A blade grip closes round its hub like a clamp, and we need the lower half. It is the same on both rotors of the toy, so 1,000,000 a year. Datum: mast axis, x along the span, z = 0 at the joint with the upper half.

The upper half is 7.6 wide in the middle. Its 1.5 blade pins at x ±12 reach down to z -1.2 and need support. Two 1.2 x 3.5 screws at x ±6.3, heads 2.0 x 0.7, must bite 2.5 in it.

The hub is 3.2 thick and goes through the middle. Its 1.5 trunnions lie on the x axis out to ±4.4, with shoulders at ±2.49 that should locate the grip along the span. The grip rocks up to 11.4° on them.

Two links from a stabilising bar do the rocking. They snap over 1.8 balls centred on z = 0, 7.6 from the mast, square to the span.

The balls decide the parting. They are centred on the joint plane, so I mould the plate with its parting line through them, and the studs come out whole. Acetal suits both the balls and the trunnion seats.

Each stud narrows from 1.5 at its root to 0.9 under the ball, which gives the link room to lean. They belong to this half and not the upper one, whose place above the plane I keep clear.

The plate is 1.2 thick, just enough for the blade pins, which sit in 1.62 holes. A 1.6 pad thickens the middle. Counterbores in it put the screw heads 1.0 below the joint, so a 3.5 screw bites 2.5.

The window is 5.18 along the span, which holds the shoulders with 0.1 of play at each end. Across, it is 4.9. At full rock the hub's side reaches about 1.96 at the pad's lower face, so half a millimetre stays free.

The part in build123d (millimetres):

```python
"""Grip plate."""

import math
from build123d import *

RUNNING = 0.12  # play of a shaft or pin in a moulded bore
PLAY = 0.1  # end float and room at a face
LEAD_IN = 0.15
BASE = (Align.CENTER, Align.CENTER, Align.MIN)
SCREW_HEAD_D = 2.0
SCREW_CLEAR = 1.35
HUB_D = 3.2
TRUNNION_D = 1.5
TRUNNION_X = 4.4
PHASE = 50  # the flybar leads the blades
SHOULDER_X = HUB_D / 2 / math.cos(math.radians(PHASE))
STUD_R, STUD_BALL, STUD_NECK, STUD_ROOT = 7.6, 1.8, 0.9, 1.5
GRIP_W, GRIP_WAIST_X, GRIP_ARM_W, GRIP_END_X = 7.6, 3.2, 4.6, 16.2
GRIP_TOP_H = 2.6
PLATE_T, PLATE_PAD_T, PLATE_SEAT, PLATE_WINDOW = 1.2, 1.6, 1.0, 4.9  # its window stays clear of the hub
GRIP_SCREW_X = 6.3
BLADE_PIN_X = 12
BLADE_PIN_D = 1.5
FOLD_FORWARD = 90
ROOT_R = 2.4
ROOT_FLARE = 15
BLOCK_SLANT = math.radians(ROOT_FLARE + FOLD_FORWARD - 90)
GRIP_NOSE_X = BLADE_PIN_X - ROOT_R / math.cos(BLOCK_SLANT)
GRIP_BLOCK_X = GRIP_NOSE_X - GRIP_ARM_W / 2 * math.tan(BLOCK_SLANT)


def turned(points):
    """A profile of (radius, height) revolved about Z."""
    with BuildPart(mode=Mode.PRIVATE) as body:
        with BuildSketch(Plane.XZ):
            Polygon(*points, align=None)
        revolve()
    return body.part


def seat_bore(d, mouth, end):
    """A round seat along Z from its mouth to its end, with a lead-in."""
    r, way = d / 2, math.copysign(1, end - mouth)
    return turned([(0, mouth), (r + LEAD_IN, mouth), (r, mouth + way * 2 * LEAD_IN), (r, end), (0, end)])


def ball_stud(root):
    """A ball stud along +Y."""
    with BuildPart(mode=Mode.PRIVATE) as stud:
        with BuildSketch():
            Polygon((0, root), (STUD_ROOT / 2, root), (STUD_NECK / 2, STUD_R - 1.2), (STUD_NECK / 2, STUD_R), (0, STUD_R), align=None)
            with Locations((0, STUD_R)):
                Circle(STUD_BALL / 2)
            split(bisect_by=Plane.YZ)
        revolve(axis=Axis.Y)
    return stud.part


def grip_block():
    """The wide middle of a grip, seen from above."""
    quarter = [(GRIP_BLOCK_X, GRIP_ARM_W / 2), (GRIP_WAIST_X, GRIP_W / 2)]
    half = quarter + [(-x, y) for x, y in quarter[::-1]]
    with BuildSketch(mode=Mode.PRIVATE) as block:
        Polygon(*half, *[(-x, -y) for x, y in half], align=None)
        fillet([v for v in block.vertices() if abs(v.X) < GRIP_BLOCK_X - 1], 4)
    return block.sketch


def trunnion_seat():
    return Solid.make_cylinder((TRUNNION_D + RUNNING) / 2, 2 * (TRUNNION_X + 2 * PLAY), Plane.YZ.offset(-TRUNNION_X - 2 * PLAY))


with BuildPart() as plate:
    with BuildSketch():
        RectangleRounded(2 * GRIP_END_X, GRIP_ARM_W, 1.2)
    extrude(amount=-PLATE_T)
    fillet(plate.faces().sort_by(Axis.Z)[0].edges(), 0.4)
    with BuildPart() as pad:
        with BuildSketch():
            add(grip_block())
        extrude(amount=-PLATE_PAD_T)
        fillet(pad.faces().sort_by(Axis.Z)[0].edges(), 0.35)
    with PolarLocations(0, 2):
        add(ball_stud(GRIP_W / 2 - 0.8))
    Box(GRIP_W, GRIP_W + 2 * PLAY, GRIP_TOP_H, align=BASE, mode=Mode.SUBTRACT)  # room for the upper half
    with BuildSketch():
        RectangleRounded(2 * (SHOULDER_X + PLAY), PLATE_WINDOW, 0.5)
    extrude(amount=-PLATE_PAD_T, mode=Mode.SUBTRACT)
    add(trunnion_seat(), mode=Mode.SUBTRACT)
    with GridLocations(2 * BLADE_PIN_X, 0, 2, 1):
        add(seat_bore(BLADE_PIN_D + RUNNING, 0, -PLATE_T), mode=Mode.SUBTRACT)
    with Locations(Plane.XY.offset(-PLATE_PAD_T).reverse()), GridLocations(2 * GRIP_SCREW_X, 0, 2, 1):
        CounterBoreHole(SCREW_CLEAR / 2, SCREW_HEAD_D / 2 + 0.2, PLATE_PAD_T - PLATE_SEAT)

result = plate.part
```
